In the robot's wrist an air piston pushes a hardened 21.95 mm rod down out of its cylinder. Rack teeth on the lower rod turn a pinion. We need the guide and seal between cylinder and gear.

The housing has a 32 mm bore, 45 mm deep, straight under the cylinder, which is the datum; below it the hole narrows to 24 mm. The rod travels 47 mm at about 80 mm/s. At its highest point the flat with the teeth comes up to 20 mm below the datum. The pinion pushes the rod sideways, away from the teeth, with 430 N at 93 mm below the datum. With the piston as the other support, up to about 1 kN lands on the guide. The cylinder works at 6 bar, and the gear space holds grease that must stay out of it. One per robot, 300 a year.

Side load on a sliding steel rod suggests bronze. The bush is turned from phosphor bronze, with outside, bore and both grooves in one chucking so that they run true to each other.

The teeth decide the layout. No seal may meet the flat, which rises to 20 mm below the top. Both grooves therefore lie in the upper part: an O-ring 5.7 mm down and a wiper 16.7 mm down. The wiper's groove ends at 18.4 mm, so about 1.5 mm remains. The wiper keeps grease from the O-ring.

Each groove is 3.4 mm wide with a 26 mm root. Its 2 mm depth squeezes a 2.5 mm O-ring by a fifth.

Below the wiper some 26 mm of plain bore carries the load: 1,000 N / (22 × 26) = 1.7 MPa, mild for bronze. The rod is pushed away from its teeth, so its round back bears there even when the flat has entered.

The bore is turned to 22 mm, 0.05 mm over the rod. Pressing the bush into the aluminium housing closes it by about 0.02 mm, which leaves some 0.03 mm of play, still enough for the rod to slide freely. The outside is 32.05 mm for a press fit, with a 2 mm long lead-in at the lower end.

The model, in CadQuery:

```python
"""Rod bush. Bronze guide that takes the mesh's side force. Its seal and wiper lie above the highest place of the teeth."""

import cadquery as cq

LEAD_IN = 0.5
PRESS = 0.05
ROD = 22
ROD_BUSH = (32, 45)
ROD_GROOVE = (26, 3.4, 5.7)
WIPER_GROOVE = (26, 3.4, 16.7)


def groove(r, size):
    """The corners of a groove in a face of radius r, from the top down."""
    root, width, middle = size
    return [(r, width / 2 - middle), (root / 2, width / 2 - middle), (root / 2, -width / 2 - middle), (r, -width / 2 - middle)]


r, outside, length, c = ROD / 2, (ROD_BUSH[0] + PRESS) / 2, ROD_BUSH[1], LEAD_IN
bush = (
    cq.Workplane("XZ")
    .polyline([(outside, 0), (r, 0), *groove(r, ROD_GROOVE), *groove(r, WIPER_GROOVE), (r, c - length), (r + c, -length), (outside - c, -length), (outside, 2 - length)])
    .close()
    .revolve(360, (0, 0, 0), (0, 1, 0))
)

result = bush
```
